The junction box of a conveyor drum motor sits on the end of a fixed shaft and can be turned 90 degrees each way while its set screw is slack; we need a part that then keeps a hand's pull from drawing the box off, yet turns with it. Measured from the box's back face toward the conveyor bracket, the shaft has a round neck of 22 mm diameter from 3.6 to 9.4 mm, with a 25 mm square section, its corners turned to 29.8 mm, on either side, and the bracket plate begins at 15 mm. The box is already on the shaft when this part is fitted, and offers one M4 thread in its back face, 19.5 mm from the shaft's axis, with a 4 mm spacer for a cap screw whose head is 4 mm high; cleaning agents are hosed on daily, and we need 600 a year.

The part has to enter the neck from the side, because a closed ring small enough to hold there would not pass the 25 mm sections. It is therefore a flat hook, laser cut from 5 mm 304 sheet, which withstands the daily washing and needs no tool of its own at 600 a year.

On the 4 mm spacer the hook lies from 4 to 9 mm behind the box, which leaves 0.4 mm to each wall of the neck. The screw head ends at 13 mm, 2 mm short of the bracket.

The slot is 22.4 mm wide, so the hook turns freely round the neck. It laps the square by 1.3 mm at the flats and 3.7 mm at the corners. 

The slot opens square to the line from shaft to screw. If the screw works loose, the parallel prongs meet the neck after the hook has swung about 12 degrees, so it stays in place.

The model, in FreeCAD:

```python
"""Collar. A hook that lies in the shaft's groove: with the set screw loose the box can turn, but not come off.

The origin is on the shaft's axis, in the hook's face toward the bracket, 9 mm from the box's back face; z points to the box.
"""

import FreeCAD as App
import Part
from FreeCAD import Vector
from math import acos, cos, degrees, radians, sin, sqrt

M4_CLEAR = 4.5
COLLAR_T = 5
COLLAR_R = 16.5
COLLAR_LUG = 6.5
COLLAR_REACH = 19.5
COLLAR_NECK = 22
COLLAR_PLAY = 0.4


def polar(r, angle):
    return Vector(r * cos(radians(angle)), r * sin(radians(angle)), 0)


lean = degrees(acos((COLLAR_LUG - COLLAR_R) / COLLAR_REACH))
lug = [Vector(-COLLAR_REACH, 0, 0) + polar(COLLAR_LUG, side * lean) for side in (1, -1)]

# the slot round the neck, open toward +Y
neck_r = (COLLAR_NECK + COLLAR_PLAY) / 2
right = Vector(neck_r, sqrt(COLLAR_R**2 - neck_r**2), 0)
left = Vector(-neck_r, (COLLAR_R + neck_r * cos(radians(lean))) / sin(radians(lean)), 0)

flat = Part.Wire([
    Part.Arc(polar(COLLAR_R, -lean), Vector(COLLAR_R, 0, 0), right).toShape(),
    Part.LineSegment(right, Vector(neck_r, 0, 0)).toShape(),
    Part.Arc(Vector(neck_r, 0, 0), Vector(0, -neck_r, 0), Vector(-neck_r, 0, 0)).toShape(),
    Part.LineSegment(Vector(-neck_r, 0, 0), left).toShape(),
    Part.LineSegment(left, lug[0]).toShape(),
    Part.Arc(lug[0], Vector(-COLLAR_REACH - COLLAR_LUG, 0, 0), lug[1]).toShape(),
    Part.LineSegment(lug[1], polar(COLLAR_R, -lean)).toShape(),
])
collar = Part.Face(flat).extrude(Vector(0, 0, COLLAR_T))

# the two upright edges at the mouth of the hook
tips = [
    e for e in collar.Edges
    if abs(e.CenterOfMass.z - COLLAR_T / 2) < 0.001 and e.CenterOfMass.y > min(left.y, right.y) - 0.01
]
collar = collar.makeFillet(1, tips)
collar = collar.cut(Part.makeCylinder(M4_CLEAR / 2, COLLAR_T + 2, Vector(-COLLAR_REACH, 0, -1)))

result = collar
Part.show(result)
```
